A truck's hydraulic oil stands in a tall steel tank on a shelf in the drive bay. This part closes the tank below and holds it to the shelf.

- The tank's walls form a square of 250 mm outside, 740 mm high, and must join the part oil-tight all round.
- The shelf has four M8 threads, 137 mm to the left and right of the tank's centre and 50 mm before and behind it.
- A pillar stands 174 mm to the right of the centre; hoses pass 141 mm behind it.
- Full, the tank weighs about 80 kg. Allow 1 g sideways at half its height, for hard stops and bumps.
- The screws must be reachable from above, with the tank in place.

One per truck, 40 trucks a year.

The simplest floor is one flat plate that runs out past the walls and serves as the mounting flange too. It needs no separate feet, and no screw goes through the oil space.

The plate is 294 x 266 mm. It stands out 22 mm on the left and right, where the screws are, and 8 mm before and behind, enough for a weld bead along the wall. The screws lie 12 mm outside the wall, so their 13 mm heads clear it by 5.5 mm.

At 1 g sideways, 785 N at 0.38 m tips the tank with 300 N m. Over 274 mm that is about 550 N on each screw, which bends the 6 mm flange by only some 40 MPa. A hard stop tips it front to back, about the plate's edge, 183 mm from the far screws: about 820 N on each and some 60 MPa, a quarter of the 235 MPa at which S235 yields. The thickness also keeps the floor flat while the walls are welded on.

It is laser-cut from S235, with four 9 mm holes and corners rounded to 30 mm.

The part in build123d (millimetres):

```python
"""Tank floor."""

from build123d import *

TANK_W = 250
TANK_D = 250
TANK_T = 6
CLEAR = {3: 3.4, 4: 4.5, 5: 5.5, 6: 6.6, 8: 9, 10: 11, 12: 13.5, 16: 17.5, 20: 22}  # ISO 273, medium
CUT = Mode.SUBTRACT


def level(z=0):
    """Sketches in x and y, and looks up."""
    return Plane.XY.offset(z)


def box(u0, u1, v0, v1, r=0):
    return [(u0, v0, r), (u1, v0, r), (u1, v1, r), (u0, v1, r)]


def grid(us, vs):
    return [(u, v) for u in us for v in vs]


def pm(size, about=0):
    return (about + size, about - size)


def figure(plane, corners):
    """A sketch through the corners (u, v) or (u, v, radius)."""
    with BuildSketch(plane) as sketch:
        Polygon(*[c[:2] for c in corners], align=None)
        for u, v, r in (c for c in corners if len(c) > 2 and c[2]):
            fillet(sketch.vertices().sort_by_distance((u, v, 0))[0], r)
    return sketch.sketch


def discs(plane, spots, d):
    with BuildSketch(plane) as sketch:
        with Locations(*spots):
            Circle(d / 2)
    return sketch.sketch


def pad(plane, corners, height, mode=Mode.ADD):
    extrude(figure(plane, corners), amount=height, dir=plane.z_dir, mode=mode)


def boss(plane, spots, d, height, mode=Mode.ADD):
    extrude(discs(plane, spots, d), amount=height, dir=plane.z_dir, mode=mode)


def holes(plane, spots, d, reach=70):
    boss(plane.offset(-reach), spots, d, 2 * reach, CUT)


def piece(builder):
    return builder.part.solid()


TANK_BOLTS = grid(pm(TANK_W / 2 + 12), pm(50))

with BuildPart() as floor:
    pad(level(), box(-TANK_W / 2 - 22, TANK_W / 2 + 22, -TANK_D / 2 - 8, TANK_D / 2 + 8, 30), TANK_T)
    holes(level(), TANK_BOLTS, CLEAR[8])

result = piece(floor)
```
